Suspension arms on a small tracked robot swing on this bearing, which an M4 screw clamps against the outer face of a side plate. With that face as zero, the arm's inner face runs at 1 mm. The arm is 2 mm stainless steel with a 6.5 mm bore and a round elbow 17 mm across. A hardened washer, 9 mm across, is clamped on the bearing's outer end and keeps the arm on; the arm must still swing freely when the screw is tight. The wheel's load tries to tilt the arm with up to 756 N·mm. It swings through 32 degrees, greased, among dust. 12,000 a year.

The tilt decides the shape, since a 2 mm arm on a thin neck can't resist it by its bore. I give the bush a flange 16 mm across and 1 mm thick, almost as wide as the elbow. The arm then bears on the flange's rim on one side and on the washer's rim on the other, 8 + 4.5 = 12.5 mm apart, so the reaction is 756 / 12.5 = 60 N. A flange only as wide as the washer would raise it to 84 N.

The neck is 2.2 mm long for a 2 mm arm. The screw clamps washer, bush and plate together, and the arm keeps 0.2 mm of float. Over 12.5 mm that allows about 0.9 degrees of lean. At 6.45 mm the neck has 0.05 mm of play in the arm, and the 4.1 mm bore fits the screw closely.

Brass C360 runs well against stainless steel and machines quickly. The part is turned, drilled and parted from bar in one set-up.

The part in CadQuery (millimetres):

```python
"""Pivot bush. Clamped to the plate; the arm runs on it between the flange and the washer."""

import cadquery as cq

sheet = 2
edge_break = 0.3
bush_d = 6.45
bush_bore = 4.1
bush_flange = (16, 1)
arm_float = 0.2
bush_top = bush_flange[1] + sheet + arm_float

result = (
    cq.Workplane("XY")
    .circle(bush_flange[0] / 2)
    .extrude(bush_flange[1])
    .union(cq.Workplane("XY").circle(bush_d / 2).extrude(bush_top))
    .faces(">Z")
    .edges()
    .chamfer(edge_break)
    .cut(cq.Workplane("XY").circle(bush_bore / 2).extrude(bush_top))
)
```
